- Grips the front end of a welding manipulator's boom and holds down the head that carries the torch.
- Datum: the boom's underside and front end. The boom is 100 mm wide with sides 42 mm high and 5 mm lower corner radii.
- A T-slot runs along the middle of the underside, with M8 nuts 17.5 and 57.5 mm from the end.
- Above, the head's cap lies on two rails, 66 mm over the datum. Four M8 bolts come down from it, 72 mm either side of centre and at the same two distances from the end, through spacers 23.5 mm long.
- A steel end plate, 108 mm wide, is to be joined to this part across the boom's end.
- Head and load tip forward about the boom's end with 40 N m.
- Weld spatter, knocks in transport.
- 120 a year.

The part has to reach around the boom from below and offer the four bolts something to pull on. A hat section does both in one strip, laser-cut from 5 mm S235 and bent four times. S235 also welds readily to the end plate.

The inside is 100.6 mm wide, 0.3 mm clear on each side, and the 5 mm bend radius follows the boom's corners. The strip is 75 mm long, which leaves 17.5 mm beyond each bolt row.

The flanges' upper faces lie 42 mm above the datum. With the spacers on them, the stack ends at 65.5 mm, 0.5 mm below the cap. Tightening the bolts therefore presses the cap on the rails before the stack goes solid.

If the rear pair takes all of the 40 N m, each bolt pulls 40 / 0.0575 / 2 = 350 N. At 17 mm from the wall that bends the flange to about 37 MPa. Drawing in the 0.5 mm bends it far more. With the 42 mm wall bending too, and 37.5 mm of strip to each bolt (I = 391 mm⁴), it takes about 0.5 × 210,000 × 391 / (19.2² × (42 + 19.2 / 3)) = 2.3 kN a bolt, which is some 250 MPa in the flange and 2300 × 19.2 / 156 = 283 MPa in the wall, against S235's yield of 235. At the front the welded end plate stiffens the walls, so the flanges there must bend more sharply and yield, at up to about 235 × 37.5 × 5² / 4 / 17 = 3.2 kN a bolt. So walls and flanges take a slight set when first tightened. The spacers stop it there, and the pull that remains, about 2 kN or more, is well over the 350 N and keeps the cap on the rails. The flange holes are drilled after bending.

The part in CadQuery (millimetres):

```python
"""Tip clamp. The origin is on the boom's underside at its front end; y is up, and z runs back along the boom."""

import cadquery as cq

CLEAR = {3: 3.4, 4: 4.5, 5: 5.5, 6: 6.6, 8: 9, 10: 11, 12: 13.5}  # ISO 273 medium

PROFILE_W = 100
PROFILE_SIDE = 42
PROFILE_R = 5
CLAMP_W = 170
CLAMP_T = 5
CLAMP_BOLT = 72

SLEEVE_L = 75
SLEEVE_BOLT_PITCH = 40

inside = PROFILE_W / 2 + 0.3
outside = inside + CLAMP_T
flange = PROFILE_SIDE - CLAMP_T
outer_r = PROFILE_R + CLAMP_T

# Half of the folded strip, mirrored about the boom's middle
clamp = (
    cq.Workplane("XY")
    .moveTo(0, -CLAMP_T)
    .lineTo(outside - outer_r, -CLAMP_T)
    .tangentArcPoint((outside, outer_r - CLAMP_T), relative=False)
    .lineTo(outside, flange - PROFILE_R)
    .tangentArcPoint((outside + PROFILE_R, flange), relative=False)
    .lineTo(CLAMP_W / 2, flange)
    .lineTo(CLAMP_W / 2, PROFILE_SIDE)
    .lineTo(inside + outer_r, PROFILE_SIDE)
    .tangentArcPoint((inside, PROFILE_SIDE - outer_r), relative=False)
    .lineTo(inside, PROFILE_R)
    .tangentArcPoint((inside - PROFILE_R, 0), relative=False)
    .lineTo(0, 0)
    .close()
    .extrude(SLEEVE_L)
    .mirror("YZ", union=True)
)

# Bolt holes through the web and both flanges
clamp = (
    clamp.copyWorkplane(cq.Workplane("XZ", origin=(0, PROFILE_SIDE, SLEEVE_L / 2)))
    .rarray(CLAMP_BOLT, SLEEVE_BOLT_PITCH, 3, 2)
    .circle(CLEAR[8] / 2)
    .cutThruAll()
)

result = clamp
```
